A bench pump's front panel carries motor and controls; the head clips on with 30 N. From the seam's centre, it stands in grooves 2.2 to 2.7 wide whose floors lie 47.9 to each side (at the seam, from where they lean in by 0.5°), 28.9 up (corners 22.9) and 27.9 down (corners 8.9). On an axis at (-22, 1), the head has a 30.76 spigot 5.5 deep, 3.5 wide tails above and below it to radius 20.1, and two 3.5 wide side latches that catch inward at radius 16 to 16.8, 11 behind the face, and swing out to radius 20. The motor has a 10 boss, M2.5 holes at ±8 and a 28 shaft, to end 20 ahead. At (25, 1) sits an M7 potentiometer, 9.5 x 10.6 and centred 0.3 below its shaft, with a 13.5 knob; its board, 34 x 45 about (23, 0), lies 16.5 behind the face and has its plugs at the back, near the lower edge; a 5 mm lamp is at (36.5, 19). Leaks must stay outside above and below the head. Yearly need: 20,000.

One ABS moulding locates everything, so head and motor share one axis. The plate is 2 mm thick and leaves 0.15 mm at the groove floors.

A well 31 mm across and 6 mm deep takes the spigot with 0.12 mm of play. Its 2 mm floor puts the motor's face 8 mm back, so the 28 mm shaft ends 20 mm ahead. Blind pockets above and below take the tails and keep leaks in front; the lower one drains outward.

Slots 3.9 mm wide run from radius 16.8 to 20.4, with a seat behind each that reaches 11 mm back for the latch. Chamfered mouths guide the head in.

The knob sinks into a 16 mm well. Cheeks stop the potentiometer from turning, and two rests support the board when its plugs are pushed in. The lamp's hole tapers to 4.2 mm and centres the 5 mm dome. The dial's ticks are 0.4 mm deep and come from the tool.

CAD program (CadQuery, mm):

```python
"""Front panel."""

from math import cos, radians, sin, tan
import cadquery as cq

DRAFT = 0.5
LEAN = tan(radians(DRAFT))
WIDTH = 100
WALL = 2.1
UPPER_H, UPPER_R, LOWER_H, LOWER_R = 31, 25, 30, 11
PANEL_T, PANEL_PLAY = 2, 0.15
AXIS_Y, HEAD_X, KNOB_X, LAMP_AT = 1, -22, 25, (36.5, 19)
MOTOR_WELL_D, MOTOR_WELL, MOTOR_WELL_WALL, MOUTH = 31, 6, 2, 0.4
MOTOR_Z = -MOTOR_WELL - PANEL_T
SLOT_IN, SLOT_OUT, SLOT_W = 16.8, 20.4, 3.9
SEAT_Z = -11  # the latches catch this far back, so that they need to turn only a little
KNOB_WELL_D, LAMP_HOLE = 16, 4.2
KNOB_WELL = 4.5
POT_Z = -KNOB_WELL - PANEL_T
DIAL_R, DIAL_SWEEP, TICKS, TICK_IN, TICK_OUT, TICK_W, TICK_DEEP = 10, 270, 21, 8.7, 11.4, 0.45, 0.4
RESTS, REST_T, REST_L = [(-17.5, -20), (13.5, -20)], 1.2, 4
MOTOR_BOSS = 10
MOTOR_SCREW_X = 8
POT_W = 9.5
POT_L = 10.6
POT_Y = -0.3
POT_H = 10
POT_BUSH = 7
BOARD_Z = POT_Z - POT_H


def half_panel(high, radius, inset):
    """The panel's half in one shell, inset from the shell's outer face."""
    x, top = WIDTH / 2 - inset, high - inset
    return (
        cq.Workplane("XY")
        .polyline([(-x, 0), (x, 0), (x - top * LEAN, top), (top * LEAN - x, top)])
        .close()
        .extrude(-PANEL_T)
        .edges("|Z")
        .edges(">Y")
        .fillet(radius - inset)
    )


def panel():
    upper = half_panel(UPPER_H, UPPER_R, WALL + PANEL_PLAY)
    lower = half_panel(LOWER_H, LOWER_R, WALL + PANEL_PLAY)
    return upper.union(lower.rotate((0, 0, 0), (0, 0, 1), 180))


head = cq.Workplane("XY", origin=(HEAD_X, AXIS_Y, 0))
knob = cq.Workplane("XY", origin=(KNOB_X, AXIS_Y, 0))


def motor_well(deep, wall=0):
    # blind pockets take the head's tails; leaks run out by the lower one
    pockets = head.rect(SLOT_W + 2 * wall, 2 * (SLOT_OUT + wall)).extrude(-deep, taper=DRAFT)
    return head.circle(MOTOR_WELL_D / 2 + wall).extrude(-deep, taper=DRAFT).union(pockets)


def knob_well(deep, wall=0):
    return knob.circle(KNOB_WELL_D / 2 + wall).extrude(-deep, taper=DRAFT)


front = (
    panel()
    .union(motor_well(MOTOR_WELL + PANEL_T, MOTOR_WELL_WALL))
    .cut(motor_well(MOTOR_WELL))
    .union(knob_well(KNOB_WELL + PANEL_T, PANEL_T))
    .cut(knob_well(KNOB_WELL))
)

# a slot for each latch
slots = (
    head.workplane(offset=MOTOR_Z)
    .polarArray((SLOT_IN + SLOT_OUT) / 2, 0, 360, 2)
    .rect(SLOT_OUT - SLOT_IN, SLOT_W)
    .extrude(-MOTOR_Z, taper=DRAFT)
)
# a seat behind each slot
seats = (
    head.workplane(offset=MOTOR_Z)
    .polarArray((MOTOR_WELL_D / 2 + SLOT_IN) / 2, 0, 360, 2)
    .rect(SLOT_IN - MOTOR_WELL_D / 2, SLOT_W)
    .extrude(SEAT_Z - MOTOR_Z, taper=DRAFT)
)
front = front.cut(slots).union(seats)

# leads latches and spigot in
reach = SLOT_OUT + 0.5
mouths = cq.selectors.BoxSelector(
    (HEAD_X - reach, AXIS_Y - reach, -0.1), (HEAD_X + reach, AXIS_Y + reach, 0.1), boundingbox=True
)
front = front.edges(mouths).chamfer(MOUTH)

# the board rests here when its plugs are pushed in
rests = (
    knob.workplane(offset=-PANEL_T)
    .pushPoints(RESTS)
    .rect(REST_T, REST_L)
    .extrude(BOARD_Z + PANEL_T, taper=DRAFT)
)
front = front.union(rests)

# centres a 385 motor
front = front.cut(head.circle((MOTOR_BOSS + 0.1) / 2).extrude(SEAT_Z))
front = front.cut(head.pushPoints([(-MOTOR_SCREW_X, 0), (MOTOR_SCREW_X, 0)]).circle(2.8 / 2).extrude(SEAT_Z))

front = front.cut(knob.circle((POT_BUSH + 0.3) / 2).extrude(BOARD_Z))  # M7 bush
# cheeks keep the potentiometer from turning
cheek_y = (POT_L + 1.9) / 2
cheeks = (
    knob.workplane(offset=POT_Z)
    .pushPoints([(0, POT_Y - cheek_y), (0, POT_Y + cheek_y)])
    .rect(POT_W, 1.6)
    .extrude(-2)
)
front = front.union(cheeks)

front = front.cut(
    cq.Workplane(
        obj=cq.Solid.makeCone(LAMP_HOLE / 2 + 0.5, LAMP_HOLE / 2, PANEL_T, pnt=cq.Vector(*LAMP_AT, -PANEL_T))
    )
)

# dial: a long tick every 10%, a short one between
start = 90 - DIAL_SWEEP / 2
c, s = cos(radians(start)), sin(radians(start))
r_in, r_out = DIAL_R - TICK_W / 2, DIAL_R + TICK_W / 2
dial = (
    knob.moveTo(r_out * c, r_out * s)
    .threePointArc((0, r_out), (-r_out * c, r_out * s))
    .lineTo(-r_in * c, r_in * s)
    .threePointArc((0, r_in), (r_in * c, r_in * s))
    .close()
    .extrude(-TICK_DEEP)
)
for count, out in ((TICKS, DIAL_R), (TICKS // 2 + 1, TICK_OUT)):
    dial = dial.union(
        knob.polarArray((TICK_IN + out) / 2, start, DIAL_SWEEP, count)
        .rect(out - TICK_IN, TICK_W)
        .extrude(-TICK_DEEP)
    )

result = front.cut(dial)
```
